Hydraulic valves and a cable coupler are to sit on the side of a robot's forearm. They need a carrier; 1,500 a year.

Datum: midway between two M8 threads, 80 mm apart one above the other, in an upright pad on the forearm's flank. The pad is 40 mm wide and 120 mm high, and its face stands about 15 mm proud of the flank.
- The units stand on an upright face that looks forward, square to the flank and 44 mm behind the datum.
- Check valve: two M8 threads 97 mm out from the pad's face, 46 and 90 mm up. Its base is 50 mm wide and 72 mm high.
- Pressure regulator: one M8, 108 mm out, at the datum's height.
- Coupler: one M8, 47 mm out, 80 mm down. Its base is 30 × 50 mm.
- Together they weigh 2.6 kg. Hoses tug at them, and the arm starts and stops hard.
- Outdoors.

The pad and the units' face stand at right angles, so one bend joins them. The blank is laser-cut from 6.35 mm mild steel, bent once and powder-coated.

One leg lies on the pad; the other stands out 128 mm, enough to back the check valve's base, which reaches 122 mm. The plate is 286 mm high and so carries all the units in one column.

It is stiff for its load. At 5 g the units weigh 130 N; on a lever of about 100 mm that is 13 N m, or 7 MPa across the full height of the bend. That leaves plenty for tugging hoses.

All holes are 9 mm for M8. The units are screwed on from behind. The check valve then covers one of the pad's screws, so the plate goes on the forearm first.

The part in build123d (millimetres):

```python
"""Valve plate.

X points backward, Y into the forearm and Z up. The datum between the pad's threads lies at (-335, -118, -40) among the
places below, and at (-335, -118, -18) in the solid, which is centred on z = 0.
"""

from dataclasses import dataclass
from functools import cache
from build123d import *

STRAP = 6.35
CLEAR = {3: 3.4, 4: 4.5, 5: 5.5, 6: 6.6, 8: 9, 10: 11, 12: 13.5, 16: 17.5, 20: 22, 24: 25}
X, Y, Z = Vector(1, 0, 0), Vector(0, 1, 0), Vector(0, 0, 1)
FLIP = Rot(180, 0, 0)
SUB = Mode.SUBTRACT


def facing(origin, normal, across=None):
    """A place whose Z points along normal."""
    across = across or (Y if abs(Vector(normal).normalized().X) > 0.9 else X)
    normal = Vector(normal).normalized()
    return Location(Plane(origin, Vector(across) - normal * normal.dot(Vector(across)), normal))


def up(height):
    return Pos(0, 0, height)


def grid(at, xs, ys):
    return [at * Pos(x, y) for x in xs for y in ys]


def outline(corners, plane=Plane.XY):
    """A face through corners (x, y) or (x, y, radius)."""
    face = Face(Wire.make_polygon([c[:2] for c in corners]))
    for corner in (c for c in corners if len(c) > 2):
        face = face.fillet_2d(corner[2], [face.vertices().sort_by_distance(corner[:2])[0]])
    return plane * (face if face.normal_at().Z > 0 else -face)


def oblong(length, width, radius, z=0):
    return outline([(u * length / 2, v * width / 2, radius) for u, v in ((-1, -1), (1, -1), (1, 1), (-1, 1))], Plane.XY.offset(z))


def drum(diameter, low, high, at=Location()):
    return at * up(low) * Solid.make_cylinder(diameter / 2, high - low)


@dataclass
class Strap:
    """A bent strip: its middle line lies in XY of its place, its width along Z.
    Holes are (place, diameter); windows are (place, size across the strip, size along it)."""
    at: Location
    thickness: float
    width: float
    path: list
    holes: list
    windows: tuple = ()

    @property
    def radius(self):
        return round(1.5 * self.thickness)

    def section(self):
        points = [Vector(p) for p in self.path]
        normals = [Z.cross(b - a).normalized() for a, b in zip(points, points[1:])]
        flanks = []
        for way in (0.5, -0.5):
            bends = [(*tuple(p + (m + n) * (way * self.thickness / (1 + m.dot(n))))[:2],
                      self.radius + self.thickness * (m.cross(n).Z * way < 0))
                     for p, m, n in zip(points[1:], normals, normals[1:])]
            first, last = (tuple(points[k] + normals[k] * way * self.thickness)[:2] for k in (0, -1))
            flanks.append([first, *bends, last])
        return outline(flanks[0] + flanks[1][::-1])

    def punches(self):
        reach, local = self.thickness + 1, self.at.inverse()
        return [*(drum(d, -reach, reach, local * place) for place, d in self.holes),
                *(local * place * Solid.extrude(oblong(*sizes, 2, -reach), Z * 2 * reach) for place, *sizes in self.windows)]


def folded(strap):
    with BuildPart() as piece:
        extrude(strap.section(), strap.width / 2, both=True)
        add(strap.punches(), mode=SUB)
    return piece.part


VALVE_PAD = facing((-335, -118, -40), -Y)
VALVE_X = -285
ARM_VALVE_AT = facing((VALVE_X - STRAP, -215, 28), -X)
REGULATOR_AT = facing((VALVE_X - STRAP, -226, -40), -X)
ARM_VALVE_SCREWS = grid(ARM_VALVE_AT * up(-STRAP) * FLIP, [0], (-22, 22))
COUPLER_AT = facing((VALVE_X - STRAP, -165, -120), -X)
VALVE_PLATE = Strap(up(-22), STRAP, 286, [(-365, VALVE_PAD.position.Y - STRAP / 2), (VALVE_X - STRAP / 2, VALVE_PAD.position.Y - STRAP / 2),
                                          (VALVE_X - STRAP / 2, -246)],
                    [(p, CLEAR[8]) for p in (*grid(VALVE_PAD, [0], (-40, 40)), *ARM_VALVE_SCREWS, REGULATOR_AT, COUPLER_AT)])


@cache
def make_valve_plate():
    return folded(VALVE_PLATE)


result = make_valve_plate()
```
